- Needed: the lower housing for a 2.9 kW servo drive that hangs under a moving table. It keeps chips and hands off the motor and lets its heat out.
- Datum: motor axis, at the motor side of the drive plate; x runs outward along the axis.
- The drive plate is 20 mm thick and 466 mm long. It reaches from 112 mm below the axis to 144 mm above, and has M5 threads in both ends at x = −10, 76 mm below and 104 mm above.
- Gearbox and motor are 130 mm square and end at x = 405.
- A separate lid closes the top and the far end, and is welded on. Twelve slots of 120 × 8 mm in its top let the warm air out.
- Room: the table frame is 149 mm above the axis; stay within x = 440 and 200 mm below the axis.
- Dusty air. 20 a year.

With the lid closing top and far end, what remains is a floor and two sides. That is one U-shaped sheet with two bends, open toward the plate. I use 2 mm DC01, laser-cut and bent.

The box is 471 mm long outside, and its sides go over the plate's ends. Inside it is 467 mm, 1 mm longer than the plate: at 466 mm it would have no play for the bending tolerance, and wouldn't slip on freely. The screws draw the sides in. Two 5.5 mm holes in each side meet the plate's threads, and the whole housing pulls off after four screws. It is 433 mm deep and ends 8 mm beyond the motor.

Twelve slots of 120 × 8 mm in the floor let cooling air in below the motor, about 11,000 mm² in all. In the floor they collect no falling dust. The two upper far corners are notched by 4 mm for the lid's bend.

The part in build123d (millimetres):

```python
"""Drive box. The brief's datum lies at x = 580, y = 0, z = 366 here."""

from build123d import *

X = Vector(1, 0, 0)
Y = Vector(0, 1, 0)
BOTH = (-1, 1)


def grid(us, vs):
    return [(u, v) for u in us for v in vs]


def either(*values):
    return [s * v for v in values for s in BOTH]


CLEAR = {3: 3.4, 4: 4.5, 5: 5.5, 6: 6.6, 8: 9, 10: 11, 12: 13.5, 16: 17.5, 20: 22}
SHEET = 2
BEARER_X = 540
BEARER_W = 40
Y_PLATE_T = 20
BOX_L = 471  # inside, 1 mm longer than the drive plate, so that it slips on
BOX_ZS = (250, 510)
BOX_XS = (560, 993)
BOX_SCREW_ZS = (290, 470)
BOX_VENTS = (120, 8, 24, 12)


def block(xs, ys, zs, mode=Mode.ADD):
    with Locations((min(xs), min(ys), min(zs))):
        Box(*(abs(b - a) for a, b in (xs, ys, zs)), align=(Align.MIN,) * 3, mode=mode)


def boss(d, points, way, length, mode=Mode.ADD):
    with Locations(*[Plane(p, z_dir=way) for p in points]):
        Cylinder(d / 2, length, align=(Align.CENTER, Align.CENTER, Align.MIN), mode=mode)


def holes(d, points, way, depth):
    boss(d, points, way, depth, Mode.SUBTRACT)


def on_y(y, points):
    return [(x, y, z) for x, z in points]


def folded(plane, path, t):
    """The section of a bent sheet round its middle line, with an inner radius of one thickness."""
    with BuildSketch(plane) as sketch:
        with BuildLine():
            FilletPolyline(*path, radius=1.5 * t)
        trace(line_width=t)
    return sketch.sketch


def box_vents(x, z):
    """Cooling air for the motor comes in through the floor and leaves under the table."""
    length, width, pitch, count = BOX_VENTS
    with BuildSketch(Plane.XY.offset(z)) as sketch:
        with Locations((x, 0)), GridLocations(1, pitch, 1, count):
            SlotOverall(length, width)
    return sketch.sketch


y, low, deep = BOX_L / 2 - SHEET / 2, BOX_ZS[0] + SHEET / 2, BOX_XS[1] - BOX_XS[0]
with BuildPart() as piece:
    extrude(folded(Plane.YZ.offset(BOX_XS[0]), [(-y, BOX_ZS[1]), (-y, low), (y, low), (y, BOX_ZS[1])], SHEET), amount=deep, dir=X)
    block((BOX_XS[1] - 4, BOX_XS[1]), either(BOX_L), (BOX_ZS[1] - 4, BOX_ZS[1]), Mode.SUBTRACT)  # room for the lid's bend
    holes(CLEAR[5], on_y(-BOX_L / 2, grid([BEARER_X + (BEARER_W + Y_PLATE_T) / 2], BOX_SCREW_ZS)), Y, BOX_L)
    extrude(box_vents(BOX_XS[1] - BOX_VENTS[0], low), amount=SHEET, both=True, mode=Mode.SUBTRACT)

result = piece.part
```
